Behind the doors of a cooking station, bottles of sauce stand in a compartment that needs a back, two sides and a roof, to keep spills from the electrics behind; 300 are needed a year. With x from the middle, y back from the body's front and z from the kitchen floor, it fits between posts at x ±584, a floor at z 191.2 and rails at z 605, with its back at y 300, and a door catch hangs under the front rail as far back as y 70. The back carries five pumps of 0.35 kg with 36 mm motors at x −520, −300, −80, 140 and 360, z 550, whose 6 mm hoses rise 60 mm to the right of each at y 282; it also passes a filter drawer 200 mm wide and 45 mm high on the floor at x −150 and a thin cable at x 477, z 216, while each post takes three 4.2 mm screws at y 75, z 260, 400 and 540. Pumps and drawer are held by M5 studs, separate parts that are welded to the back's front face: two for each pump, 35 mm above and below its middle, and two for the drawer, at x −268 and −32, z 227.

Spills run down to the floor, so the fewer seams above it the better. One laser-cut blank of 0.8 mm stainless steel 304 folds into back, sides and roof; only the two upper corners need a weld. The bottom stays open, as the cabinet's floor closes it. But back and sides only stand on that floor, and a spill that gathers there could creep toward the electrics, under the back or under a side and round behind the post. So once the piece is screwed in place, the lower edges of back and sides get a 3 mm bead of food-grade silicone, all but where the drawer passes; it must be cut before the piece can come out again. What creeps in under the drawer itself leaves by air slots in the floor, 45 mm below the electrics.

The piece is 1166 mm wide and 413.3 mm high, 0.5 mm short of the rails. The whole gap between the posts is 1168 mm, and with the least error in fold or frame a piece of that width would not pass between them. So this one is 1 mm clear of each post; the screws then draw the sides out to the posts. The sides are 243 mm deep. The roof is 20 mm shorter and ends at y 77, which leaves the door catch 7 mm.

All openings are cut in the flat. Five 38 mm holes pass the pump motors with 1 mm to spare all round. Six 12 mm holes take grommets, five for hoses in the roof and one for the cable. A notch of 204 x 60 mm in the lower edge lets the drawer through. Each side has three 4.8 mm holes for its screws.

CAD program (build123d, mm):

```python
"""Liner. Back, sides and roof of the seasoning compartment, lying on its back.

Here y is the height above the kitchen floor, and z runs forward from the back's rear face, which stands at y 300 in the cabinet.
Once it is screwed in, a bead of silicone seals its lower edges to the floor.
"""

import math
from build123d import *

SKIN = 1.2  # panels
LINING = 0.8  # liner, sides and back of the cabinet
BEND_R = 1.5  # inside radius in thin sheet
TUBE_H = 40
TUBE_W = 20
PASS = 4.8
HOSE_GROMMET_HOLE = 12
FRAME_X = 604
FRAME_FRONT = 55
BASE_Z, BODY_Z = 150, 645
INNER_X = FRAME_X - TUBE_W
FLOOR_Z = BASE_Z + TUBE_H + SKIN
ROOF_Z = BODY_Z - TUBE_H
LINER_Y = 300
LINER_PLAY = 1  # to each post, so that it passes between them; the screws draw the sides out
POST_SCREW_Y, POST_SCREW_ZS = FRAME_FRONT + TUBE_H / 2, (260, 400, 540)
GENERATOR_AT = (-150, 500)
HATCH_WAY = (204, 60)
PUMP_XS = (-520, -300, -80, 140, 360)
PUMP_Z = 550
PUMP_HOLE = 38
PUMP_PORT = (38, 17, 17)
HOSE_TURN = 20
STAND_BOX_AT = (477, 168)
CUT = Mode.SUBTRACT
SPACE = {"x": lambda a, u, v: Vector(a, u, v), "y": lambda a, u, v: Vector(u, a, v), "z": lambda a, u, v: Vector(u, v, a)}


def sin(a):
    return math.sin(math.radians(a))


def tan(a):
    return math.tan(math.radians(a))


def corners(u, v, about=(0, 0)):
    return [(about[0] + i * u, about[1] + j * v) for i, j in ((-1, -1), (1, -1), (1, 1), (-1, 1))]


def oblong(w, h, r=0, about=(0, 0)):
    return [(*p, r) for p in corners(w / 2, h / 2, about)]


def between(u0, u1, v0, v1, r=0):
    return oblong(u1 - u0, v1 - v0, r, ((u0 + u1) / 2, (v0 + v1) / 2))


def outline(axis, at, points):
    """A closed sketch square to an axis. A third number rounds that corner."""
    spots, parts = [SPACE[axis](at, p[0], p[1]) for p in points], []
    for k, p in enumerate(spots):
        r = points[k][2] if len(points[k]) > 2 else 0
        a, b = (spots[k - 1] - p).normalized(), (spots[(k + 1) % len(spots)] - p).normalized()
        half = a.get_angle(b) / 2
        parts.append([p + a * (r / tan(half)), p + (a + b).normalized() * (r / sin(half) - r), p + b * (r / tan(half))] if r else [p])
    sides = [Edge.make_three_point_arc(*part) for part in parts if len(part) == 3]
    sides += [Edge.make_line(a[-1], b[0]) for a, b in zip(parts, parts[1:] + parts[:1]) if (a[-1] - b[0]).length > 1e-5]
    return Face(Wire(sides))


def slab(axis, a0, a1, *sketches, mode=Mode.ADD):
    """Extrudes sketches along an axis, from a0 to a1."""
    extrude([outline(axis, a0, s) for s in sketches], amount=a1 - a0, dir=SPACE[axis](1, 0, 0), mode=mode)


def block(x0, x1, y0, y1, z0, z1, mode=Mode.ADD):
    slab("z", z0, z1, between(x0, x1, y0, y1), mode=mode)


def rounds(axis, a0, a1, d, centres=((0, 0),), mode=Mode.ADD):
    way = SPACE[axis](1, 0, 0)
    extrude([Face(Wire.make_circle(d / 2, Plane(SPACE[axis](a0, *c), z_dir=way))) for c in centres], amount=a1 - a0, dir=way, mode=mode)


def holes(axis, a0, a1, d, centres=((0, 0),)):
    rounds(axis, a0, a1, d, centres, CUT)


def folded(path, t, r=BEND_R):
    """The section of folded sheet: one face runs along the path, and the metal lies to its left (to its right if t is negative)."""
    spots = [Vector(p[0], p[1]) for p in path]
    ways = [(b - a).normalized() for a, b in zip(spots, spots[1:])]
    near, far = [], []
    for k, p in enumerate(spots):
        a, b = ways[max(k - 1, 0)], ways[min(k, len(ways) - 1)]
        q = p + Vector(-a.Y - b.Y, a.X + b.X) * (t / (1 + a.dot(b)))
        inner, turn = path[k][2] if len(path[k]) > 2 else r, a.cross(b).Z * t
        radii = (0, 0) if abs(turn) < 1e-9 else (inner + abs(t), inner) if turn > 0 else (inner, inner + abs(t))
        near.append((p.X, p.Y, radii[0]))
        far.append((q.X, q.Y, radii[1]))
    return near + far[::-1]


def flange(side, edge, span, z, height, t, closed=(0, 0), lip=0, lip_span=None):
    """A wall folded from a floor whose outer face lies at z. Closed ends run on to the next wall; a lip turns in, or out if negative."""
    out, way, k = 1 if side[0] == "+" else -1, math.copysign(1, height), BEND_R + t
    axis, top = "y" if side[1] == "x" else "x", z + height
    leg = top - way * (k + 2) * bool(lip)
    slab(axis, *span, folded([(edge - out * (k + 1), z), (edge, z), (edge, leg)], t * out * way))
    if any(closed):
        ends = (span[0] - (BEND_R - 0.1) * closed[0], span[1] + (BEND_R - 0.1) * closed[1])
        slab(axis, *ends, between(edge - out * t, edge, z + way * (k + 0.5), leg))
    if lip:
        top -= way * t * (lip < 0)
        slab(axis, *(lip_span or span), folded([(edge, leg - way), (edge, top), (edge - out * lip, top)], t * out * way))


def tray(x0, x1, y0, y1, z, t, heights, lips=(0, 0, 0, 0)):
    """A folded box with closed corners; heights and lips of its -x, +x, -y and +y walls, 0 for none."""
    k, has = BEND_R + t, [bool(h) for h in heights]
    xs, ys = (x0 + k * has[0], x1 - k * has[1]), (y0 + k * has[2], y1 - k * has[3])
    block(*xs, *ys, z, z + math.copysign(t, sum(heights)))
    short = (x0 + 3 * abs(heights[0]), x1 - 3 * abs(heights[1]))  # these lips end clear of the punch that bends the other walls
    for side, edge, h, lip in zip(("-x", "+x", "-y", "+y"), (x0, x1, y0, y1), heights, lips):
        if h:
            flange(side, edge, ys if side[1] == "x" else xs, z, h, t, has[2:] if side[1] == "x" else has[:2], lip, short if side[1] == "y" else None)


PUMP_WAYS = [(x + PUMP_PORT[0] + HOSE_TURN + 2, LINER_Y - LINING - PUMP_PORT[2]) for x in PUMP_XS]
STIRRER_WAY = (STAND_BOX_AT[0], FLOOR_Z + 25)

deep = LINER_Y - FRAME_FRONT - 2
with BuildPart() as liner:
    tray(LINER_PLAY - INNER_X, INNER_X - LINER_PLAY, FLOOR_Z, ROOF_Z - 0.5, 0, LINING, (deep, deep, 0, deep - TUBE_W))
    holes("x", -FRAME_X, FRAME_X, PASS, [(z, LINER_Y - POST_SCREW_Y) for z in POST_SCREW_ZS])
    holes("z", 0, LINING, PUMP_HOLE, [(x, PUMP_Z) for x in PUMP_XS])
    slab("z", 0, LINING, oblong(HATCH_WAY[0], 2 * HATCH_WAY[1], 4, (GENERATOR_AT[0], FLOOR_Z)), mode=CUT)  # for the air filter
    holes("y", ROOF_Z - 5, ROOF_Z, HOSE_GROMMET_HOLE, [(x, LINER_Y - y) for x, y in PUMP_WAYS])
    holes("z", 0, LINING, HOSE_GROMMET_HOLE, [STIRRER_WAY])

result = liner.part
```
